Each chiller has two of these hose connections on top, one delivering 20 l/min, or 0.7 bar when closed, and one drawing liquid back, so 3,000 are needed a year. With the hood's top face as datum, each joins an upright 12 mm stainless pipe of 10 mm bore that ends 6 mm below it, and passes a 19 mm hole in the hood, which must lift off upward. A rubber collar of 15.6 mm bore fills that hole from 3 mm below to 2.5 mm above the face; above it the user screws on an M16x1 hose nut or a cap with a flat seal, 8 mm deep on the thread, and this torque must not reach the thin pipe; the liquid is water or glycol at −20 to 100 °C.

A user tightening a hose nut would twist the pipe and its weld, so the port needs a hold of its own. Two flats, 14 mm apart and 6 mm high, start 1 mm above the collar, where a spanner can reach them with the hood on.

The port is turned from 304, which resists glycol and welds to the pipe; the flats are milled. The body is 16 mm, the same as the thread. The collar can therefore be pushed on over the thread, and the hood passes with 1.5 mm to spare all round.

A 12.2 mm socket, 6 mm deep, locates the pipe for welding. The 10 mm bore continues the pipe's bore without a step; 20 l/min flows through it at 333 / 0.785 = 424 cm/s.

The thread is 9 mm long for 8 mm of nut, with a 2 mm relief behind it for the tool to run out. The flat end face takes the seal. The wall is 2 mm at the flats and 1.9 mm at the socket.

The part in CadQuery (millimetres):

```python
"""Port. z = 0 is its lower end, 12 mm below the hood's top face; z points up."""

import cadquery as cq

NOZZLE_D = 16
PIPE_D, PIPE_WALL, SLIP = 12, 1, 0.2
PORT_L = 33
PORT_THREAD = 16
PORT_SOCKET = 6
PORT_FLATS = (14, 15.5, 21.5)
THREAD_L = 9
RELIEF_L = 2
RELIEF = 1.6
LEAD_IN = 0.7


def thread_end(part, d):
    """A male thread of 1 mm pitch with its relief and lead-in."""
    return (
        part.faces(">Z").workplane().circle((d - RELIEF) / 2).extrude(RELIEF_L)
        .faces(">Z").workplane().circle(d / 2).extrude(THREAD_L)
        .faces(">Z").edges().chamfer(LEAD_IN)
    )


across, low, high = PORT_FLATS
port = cq.Workplane("XY").circle(NOZZLE_D / 2).extrude(PORT_L - THREAD_L - RELIEF_L)
port = thread_end(port, PORT_THREAD)
port = (
    port.faces(">Z").workplane().hole(PIPE_D - 2 * PIPE_WALL)
    .faces("<Z").workplane().hole(PIPE_D + SLIP, PORT_SOCKET)
)
flats = (
    cq.Workplane("XY", origin=(0, 0, low))
    .rarray(across + 4, 1, 2, 1)
    .rect(4, NOZZLE_D)
    .extrude(high - low)
)

result = port.cut(flats)
```
